This shaft carries torque along a robot's forearm, from a wheel at the rear to a pinion at the wrist. Positions are in millimetres from the rear end.

- Wheel: bore 10, pressed on from 0 to 10, with a key 3 × 8.
- Ball bearings 12 × 24 × 6: at 19.5 to 25.5 and at 173 to 179. Each inner ring rests against a shoulder on the side facing the other bearing.
- Lip seal for a 12 mm shaft: at 180 to 187, with oil beyond it.
- Pinion: bore 9, pressed on from 192, 21 long, with a key 3 × 14. Its tooth force acts at 198.

Between the bearings the shaft runs in a 21 mm bore. Torque peaks at 6 N m both ways with 530 N across the pinion, at about 3,200 rpm. We need 1,500 a year, one per arm.

Bearings and gears go on from the ends, so the shaft steps down both ways from a 15 mm middle: 12 mm for the bearings, then 10 mm for the wheel and 9 mm for the pinion. The middle gives each bearing a 1.5 mm shoulder and stays 3 mm clear of its bore. It is left as bright bar, and only the ends are turned.

The worst bending is at the middle of the wrist bearing. There 530 N at 22 mm gives 11.7 N m, or 69 MPa in 12 mm. The 9 mm end sees 42 MPa of torsion. Steel C45 carries both, and its surface can be hardened where the seal's lip runs. That track is ground without lead, so that it can't pump oil out.

Both gear seats are 0.02 mm over size for the press fits and have milled keyseats. The shaft is 212 mm long, ending 1 mm inside the pinion.

The part in FreeCAD (millimetres):

```python
"""J6 drive shaft. It lies along Z, with its rear end at z = 455 and the pinion's end toward +Z."""

import FreeCAD as App
import Part
from FreeCAD import Vector

KEYS = {9: (3, 1.4), 10: (3, 1.4), 15: (5, 2.3), 19: (6, 2.8), 24: (8, 3.3)}  # bore: width, depth in the hub
TIGHT = 0.02

MOTOR_PINION_Z0 = 13
MOTOR_PINION_BORE = 9


def stepped(outside, edge=0.5):
    """A turned profile from its steps (z, diameter, z, diameter, ..., z), with a chamfer on each square outer edge."""
    corners = [(d, z) for k, d in enumerate(outside) if k % 2 for z in (outside[k - 1], outside[k + 1])]
    return chamfered(corners + [(0, outside[-1]), (0, outside[0])], edge)


def chamfered(profile, edge=0.5):
    result = []
    for k, (d, z) in enumerate(profile):
        a, b = [Vector((p[0] - d) / 2, p[1] - z, 0) for p in (profile[k - 1], profile[(k + 1) % len(profile)])]
        size = min(edge, 0.4 * a.Length, 0.4 * b.Length)
        if d and abs(a.dot(b)) < 1e-9 and a.cross(b).z < 0 and size > 0.25:
            result += [(round(d + 2 * size * v.x / v.Length, 3), round(z + size * v.y / v.Length, 3)) for v in (a, b)]
        else:
            result.append((d, z))
    return result


def turned(profile):
    """Revolves (diameter, height) corners about Z."""
    points = [Vector(d / 2, 0, z) for d, z in profile]
    face = Part.Face(Part.makePolygon(points + points[:1]))
    return face.revolve(Vector(0, 0, 0), Vector(0, 0, 1), 360)


def keyseat(d, middle, length):
    """A DIN 6885 keyseat on the +X side of a shaft."""
    width = KEYS[d][0]
    r = width / 2
    x = d / 2 - 0.6 * width
    z0, z1 = middle - length / 2, middle + length / 2
    a, b = Vector(x, r, z0 + r), Vector(x, r, z1 - r)
    c, e = Vector(x, -r, z1 - r), Vector(x, -r, z0 + r)
    outline = Part.Wire([
        Part.LineSegment(a, b).toShape(),
        Part.Arc(b, Vector(x, 0, z1), c).toShape(),
        Part.LineSegment(c, e).toShape(),
        Part.Arc(e, Vector(x, 0, z0), a).toShape(),
    ])
    return Part.Face(outline).extrude(Vector(width, 0, 0))


WRIST_X = 634
J6_MOTOR_X = 441
CASE_TO = J6_MOTOR_X + 34
SHAFT_TAIL, SHAFT_SHOULDER = J6_MOTOR_X + 14, CASE_TO + 5.5
DRIVE_SHAFT = stepped((SHAFT_TAIL, 10 + TIGHT, SHAFT_TAIL + 10, 12, SHAFT_SHOULDER, 15, WRIST_X - 6, 12, WRIST_X + MOTOR_PINION_Z0, MOTOR_PINION_BORE + TIGHT, WRIST_X + 33))
DRIVE_SHAFT_CUTS = {"wheel key": keyseat(10, SHAFT_TAIL + 5, 8), "pinion key": keyseat(MOTOR_PINION_BORE, WRIST_X + 23, 14)}

piece = turned(DRIVE_SHAFT)
for feature in DRIVE_SHAFT_CUTS.values():
    piece = piece.cut(feature)

result = piece
Part.show(result)
```
